One shaft tilts two cameras together, 90 degrees up and down, on either side of a drum; 60 a year, with wet surroundings beyond the seals. Measured from its middle, bearings with a 20 mm bore sit from 47 to 54 mm on both sides, a drive hub with a 20 mm bore and a 4 mm keyway is centred near 35 mm on the right, and each camera housing has a 17 mm bore with a 4 mm keyway from 70 to 88 mm, a 3 mm collar inboard of it that needs a stop, and an M17 × 1 locknut 5 mm thick outboard. Two 3 mm leads with plugs 4 by 6 mm enter between the bearings, left of the middle, and go one to each camera; a camera weighs about 2 kg, one has 1 kg more, its weight acts 135 mm out, and the drive slips at 8 N m.

The leads make this shaft hollow: a plug of 4 by 6 mm measures 7.2 mm over its corners, so the bore is 8 mm. They enter through a slot 8 by 16 mm, 35 mm left of the middle, opposite the drive hub's side. The leads bend over the slot's outer rim whenever the shaft tilts, and a sharp rim can wear through them, so it is rounded to a radius of 1 mm all round. The round ends 44 mm from the middle, 3 mm short of the bearing. A sharp inner edge at each end of the slot, where a lead turns into the bore, can wear through them too. These two edges are rounded to about 0.5 mm by hand, with a small burr through the slot; this round fades out into the bore's sides, and the model leaves it off.

Outside, the shaft is 20 mm between shoulders at 67 mm and 17 mm beyond them. The collars stop on those shoulders and the nuts clamp the housings against them. With 3 kg on one side the bending at the cable slot is at most 30 N × 85 mm, about 6 MPa in what the slot leaves, so the bearings and bore set the size, not strength.

If one camera is blocked, its key takes all 8 N m, which gives about 40 MPa on the side of the shaft's keyway. That suits 303 stainless steel, which also turns cleanly and resists damp. All three keyways lie in one line: they are milled in one clamping, and the two cameras point the same way. The 20 mm journal is ground for the bearings. Overall length is 188 mm.

The model, in build123d:

```python
"""Tilt shaft."""

import math
from functools import cache
from itertools import pairwise
from build123d import *

DRUM_FLAT_Y = 45
HEAD_BEARING = (20, 32, 7)
HEAD_JOURNAL_D = HEAD_BEARING[0] - 0.02
HEAD_THREAD = 17
HEAD_KEY = (4, 14)
RING_NUT = (28, 5)
TILT_BORE = 8
CABLE_SLOT = (16, 8)
CABLE_SLOT_Y = 35
SLOT_RIM_R = 1  # the leads bend over the rim
CAMERA_Y = 135
CAMERA_BOSS_Y = (47, 65)
CUT = Mode.SUBTRACT
X, Y, Z = Vector(1, 0, 0), Vector(0, 1, 0), Vector(0, 0, 1)
SIDES = (-1, 1)  # right, left


def outline(corners, plane=Plane.XY):
    """A sketch through corners (u, v), or (u, v, radius) where they are rounded."""
    points, edges, spans = [Vector(*c[:2]) for c in corners], [], []
    for k, (p, c) in enumerate(zip(points, corners)):
        radius = c[2] if len(c) > 2 else 0
        a, b = (points[k - 1] - p).normalized(), (points[(k + 1) % len(points)] - p).normalized()
        half = math.acos(max(-1, min(1, a.dot(b)))) / 2
        back = radius / math.tan(half) if radius else 0
        spans.append((p + a * back, p + b * back))
        if radius:
            edges.append(Edge.make_three_point_arc(spans[-1][0], p + (a + b).normalized() * (radius / math.sin(half) - radius), spans[-1][1]))
    edges += [Edge.make_line(a[1], b[0]) for a, b in pairwise(spans + spans[:1]) if (a[1] - b[0]).length > 1e-6]
    return Face(Wire(edges)).moved(plane.location)


def rectangle(u0, u1, v0, v1, radius=0):
    return [(u0, v0, radius), (u1, v0, radius), (u1, v1, radius), (u0, v1, radius)]


def prism(corners, start, end, plane=Plane.XY, mode=Mode.ADD):
    """Extrudes a sketch from start to end along its plane's normal."""
    extrude(outline(corners, plane.offset(start)), end - start, dir=plane.z_dir, mode=mode)


def turn(profile, mode=Mode.ADD):
    """Revolves a half section (radius, z) about Z."""
    revolve(outline(profile, Plane.XZ), Axis.Z, mode=mode)


def keyway(seats, key, depth):
    """A round-ended pocket or slot that lies along each seat's x, as for a DIN 6885 A key."""
    for at in seats:
        prism(rectangle(-key[1] / 2, key[1] / 2, -key[0] / 2, key[0] / 2, key[0] / 2), -depth, 2, Plane(at), CUT)


def seat(origin, out, along=None):
    """A place whose z points out of the work."""
    return Plane(origin=origin, x_dir=along, z_dir=out).location


def key_seat(d, z):
    """On a shaft of diameter d along Z, facing +x."""
    return seat((d / 2, 0, z), X, Z)


WHEEL_KEY_Z = 10
SLEEVE_FLANGE = 3  # it lies between the shaft's shoulder and the camera housing, and spreads the nut's clamp over 330 mm2 of the casting
TILT_SHOULDER, TILT_NUT = CAMERA_Y - CAMERA_BOSS_Y[1] - SLEEVE_FLANGE, CAMERA_Y - CAMERA_BOSS_Y[0]
TILT_KEYS = [key_seat(HEAD_BEARING[0], WHEEL_KEY_Z - DRUM_FLAT_Y), *[key_seat(HEAD_THREAD, s * (TILT_SHOULDER + SLEEVE_FLANGE + 1 + HEAD_KEY[1] / 2)) for s in SIDES]]


def groove(d, start, end):
    turn(rectangle(d / 2, d / 2 + 20, start, end), CUT)


TILT_END = TILT_NUT + RING_NUT[1] + 1
TILT_RELIEF = (15.4, TILT_NUT - 1.5, TILT_NUT + 0.5)
TILT_SLOT = seat((0, -HEAD_BEARING[0] / 2, CABLE_SLOT_Y), -Y, Z)


def tilt_profile():
    """From the middle of the shaft to one end."""
    journal, end = HEAD_JOURNAL_D / 2, HEAD_THREAD / 2
    return [(journal, 0), (journal, TILT_SHOULDER - 0.4), (journal - 0.3, TILT_SHOULDER), (end, TILT_SHOULDER), (end, TILT_END - 0.7), (end - 0.7, TILT_END)]


@cache
def make_tilt_shaft():
    half = tilt_profile()[1:] + [(TILT_BORE / 2, TILT_END)]
    with BuildPart() as part:
        turn(half + [(r, -z) for r, z in half[::-1]])
        for s in SIDES:
            groove(TILT_RELIEF[0], s * TILT_RELIEF[1], s * TILT_RELIEF[2])
        keyway(TILT_KEYS, HEAD_KEY, 2.5)
        keyway([TILT_SLOT], CABLE_SLOT[::-1], HEAD_BEARING[0] / 2)
        rim = part.edges().filter_by(lambda e: (e @ 0.5).Y < 1 - HEAD_BEARING[0] / 2)  # only the rim's edges have their middles so far out on this side
        fillet(rim, SLOT_RIM_R)  # the slot's two inner edges are rounded to 0.5 by hand; that is left off
    return part.part


result = make_tilt_shaft()
```
